This plate is the spine of a small quadcopter. Arms, boards and standoffs bolt to it. Datum: the middle of the four motors, nose toward −y, mm.

Four arms lie on its top face, each held by two M3 screws that also locate it, at (±10, ±35) and (±18, ±26.5). Each arm brings in 2.2 N m of bending at full thrust, and twice that in a hard landing. Standoffs with M3 threads stand at (±15.5, −69) and (±10, 85). A 42 mm circuit board that needs air from below sits over the centre on a 30.5 mm square of M3 screws. Repeat that square at (0, 60.5), with a 20 mm square for M2 inside it. Two upright 2.5 mm camera sheets, centred on x = ±10.75, drop 7 mm long tabs in at y = −75; the tabs reach 2.2 mm down. Three camera wires need tying down on the centre line near y = −47. Outdoor use, 1,200 a year.

The plate joins four bending arms, so stiffness and fatigue rule. I rout it from 2.5 mm aluminium 7075-T6. That thickness also swallows the 2.2 mm tabs. Stress is estimated at 76 MPa at full thrust and twice that in a hard landing, to be tested, against a yield near 500.

It is 174 mm long and 41 mm wide beside the board, widening where the arms land and narrowing elsewhere to save mass. The eight arm holes are 3.05 mm, so that M3 screws act as dowels; the other M3 holes are 3.2 mm for easy assembly. A 16 × 10 mm slot in the middle lets air up to the board.

The camera slots are 2.7 mm wide, which takes 2.5 mm sheet at full tolerance with its finish on. Windows lighten nose and tail. Two of them leave a 3 mm rib on the centre line, and the camera wires are tied to that. Inside corners are at least 1.1 mm in radius, so a 2 mm cutter does the whole plate.

The model, in CadQuery:

```python
"""Bottom plate."""

import math
import cadquery as cq

PLATE_T = 2.5
NOSE_POST, MID_POST, TAIL_POST = (15.5, -69), (10, 35), (10, 85)
ARM_BOLT = (18, 26.5)
STACK_PITCH, SMALL_PITCH, BAY_Y = 30.5, 20, 60.5  # the standard 30.5 and 20 mm board patterns
M3_HOLE = 3.2
M2_HOLE = 2.2
ROOT_HOLE = 3.05  # the two screws of each arm are its dowels too
CORNER = 1.1  # least inside radius of the routed plates
NOSE = [(0, -82, 0), (5.5, -82, 2), (7.5, -84, 2), (12.5, -84, 3), (18, -76.5, 9), (19, -67, 5)]
BOTTOM = NOSE + [(15, -61, 3), (16, -40, 4), (21.5, -32, 4), (23.7, -26.5, 3), (20.5, -20.5, 4), (20.5, 20.5, 4), (23.7, 26.5, 3), (21.5, 32, 4), (17.5, 39.5, 2),
                 (19.3, 46, 3), (12.7, 52, 3), (11.5, 56, 3), (11.5, 65, 3), (12.7, 69, 3), (20.3, 75.8, 2.5), (14, 81, 2), (14.8, 87, 3), (12, 90, 2), (6.5, 90, 2), (4.5, 87, 2), (0, 87, 0)]
RIB_W = 3
BOTTOM_WINDOWS = [[(3, -61, CORNER), (11.5, -63, CORNER), (11.8, -49, CORNER)], [(RIB_W / 2, -56, CORNER), (10.5, -44, CORNER), (RIB_W / 2, -44, CORNER)],
                  [(2, -78, CORNER), (6.5, -78, CORNER), (6.5, -68, CORNER), (2, -71, CORNER)], [(1.5, 52, 1.5), (6.5, 54, 1.5), (6.5, 59, 1.5), (1.5, 59, 1.5)],
                  [(1.5, 69, 1.5), (6.5, 67, 1.5), (6.5, 62, 1.5), (1.5, 62, 1.5)]]
VENT = (16, 10)  # lets air up to the speed controller
CAMERA_W = 19
CHEEK_X = (CAMERA_W + PLATE_T) / 2
TAB_Y = -75
TAB_L = 7
SLOT_PLAY = 0.2


def rounded(corners):
    """A closed outline through corners (x, y, radius)."""
    points = [cq.Vector(x, y) for x, y, _ in corners]
    bends = []
    for k, (p, (_, _, r)) in enumerate(zip(points, corners)):
        a, b = (p - points[k - 1]).normalized(), (points[(k + 1) % len(points)] - p).normalized()
        turn = math.atan2(a.cross(b).z, a.dot(b))
        if abs(turn) < 1e-6:
            continue
        right = cq.Vector((a + b).y, -(a + b).x).normalized()
        back, inset = r * abs(math.tan(turn / 2)), math.copysign(r / math.cos(turn / 2) - r, turn)
        bends.append((p - a * back, p - right * inset, p + b * back))
    outline = cq.Workplane("XY").moveTo(bends[-1][2].x, bends[-1][2].y)
    for start, middle, end in bends:
        outline = outline.lineTo(start.x, start.y).threePointArc((middle.x, middle.y), (end.x, end.y))
    return outline.close()


def flipped(corners):
    return [(-x, y, r) for x, y, r in corners]


def about_y(half):
    return half + flipped([c for c in half[::-1] if c[0]])


def pair(at):
    return [(-at[0], at[1]), at]


def four(at):
    return pair((at[0], -at[1])) + pair(at)


STACK_HOLES = four((STACK_PITCH / 2, STACK_PITCH / 2))
END_POSTS = pair(NOSE_POST) + pair(TAIL_POST)

plate = rounded(about_y(BOTTOM)).extrude(PLATE_T)
for window in BOTTOM_WINDOWS:
    plate = plate.cut(rounded(window).extrude(PLATE_T)).cut(rounded(flipped(window)).extrude(PLATE_T))

result = (
    plate
    .pushPoints([(0, 0)]).slot2D(*VENT, 90).cutBlind(PLATE_T)
    .pushPoints(pair((CHEEK_X, TAB_Y)))
    .slot2D(TAB_L - 0.4 + PLATE_T + SLOT_PLAY, PLATE_T + SLOT_PLAY, 90).cutBlind(PLATE_T)
    .pushPoints(END_POSTS + STACK_HOLES + [(x, y + BAY_Y) for x, y in STACK_HOLES])
    .circle(M3_HOLE / 2).cutBlind(PLATE_T)
    .pushPoints(four(MID_POST) + four(ARM_BOLT)).circle(ROOT_HOLE / 2).cutBlind(PLATE_T)
    .center(0, BAY_Y).rarray(SMALL_PITCH, SMALL_PITCH, 2, 2).circle(M2_HOLE / 2).cutBlind(PLATE_T)
)
```
